Sound has to travel from three holes in a housing to a microphone on a circuit board, without picking up the speaker inside the same case.

The holes are 1.5 mm across, in a row at 2.8 mm pitch. The middle one is the datum. The board is 4.9 mm behind the housing's inner face. On it, centred on the datum, sits a microphone 4.72 x 3.76 x 1.25 mm, long side along the row, with its port on top, 1.05 mm off centre along the row. A frame on the housing, 1.4 mm deep, has an opening of 8.6 x 6.2 mm with 1.2 mm corners, long side along the row. The part must stay in that frame while the board is fitted, and seal with no more than the clamped board's pressure. Indoors; 20,000 a year.

Both ends must seal on hard faces whose distance varies a little, so the part is soft: pressed silicone, 5.5 mm long in a gap of 4.9. The 0.6 mm squeeze is 11%.

I put it over the whole microphone and not just on its lid. The sealing face then rests on the board, and the small can carries no load. The room round the can is 5.2 x 4.2 mm, with walls of 1.0 to 1.8 mm.

At the housing a slot 7.1 mm long and 1 mm deep gathers all three holes. From there a way of 3.6 x 1.8 mm leads down; it is long enough to cover the port off its centre.

Outside, the boot measures 8.8 x 6.2 mm. It is 0.2 mm longer than the frame's opening, so the frame grips it by its ends and it stays put when the housing is turned over.

CAD program (build123d, mm):

```python
"""Microphone duct. Leads the sound from the three holes into a room round the microphone; its origin is the face that seals on the shell."""

from build123d import *

RIB = 1
CEILING_Z = 18.3  # inside of the face
MIC_HOLE, MIC_PITCH = 1.5, 2.8
DUCT, DUCT_R, DUCT_SQUEEZE = (8.8, 6.2), 1.2, 0.6  # a boot over the whole microphone, squeezed by 11% onto the board
DUCT_ROOM, DUCT_WAY = (5.2, 4.2, 1.7), (3.6, 1.8)
BOARD_Z = 12.4
BOARD_T = 1
BOARD_TOP = BOARD_Z + BOARD_T

length = CEILING_Z - BOARD_TOP + DUCT_SQUEEZE
with BuildPart() as duct:
    with BuildSketch():
        RectangleRounded(*DUCT, DUCT_R)
    extrude(amount=-length)
    with BuildSketch():
        SlotOverall(2 * MIC_PITCH + MIC_HOLE, DUCT_WAY[1])
    extrude(amount=-RIB, mode=Mode.SUBTRACT)
    with BuildSketch():
        SlotOverall(*DUCT_WAY)
    extrude(amount=-length, mode=Mode.SUBTRACT)
    with BuildSketch(Plane.XY.offset(-length)):
        RectangleRounded(*DUCT_ROOM[:2], 0.5)
    extrude(amount=DUCT_ROOM[2] + DUCT_SQUEEZE, mode=Mode.SUBTRACT)

result = duct.part
```
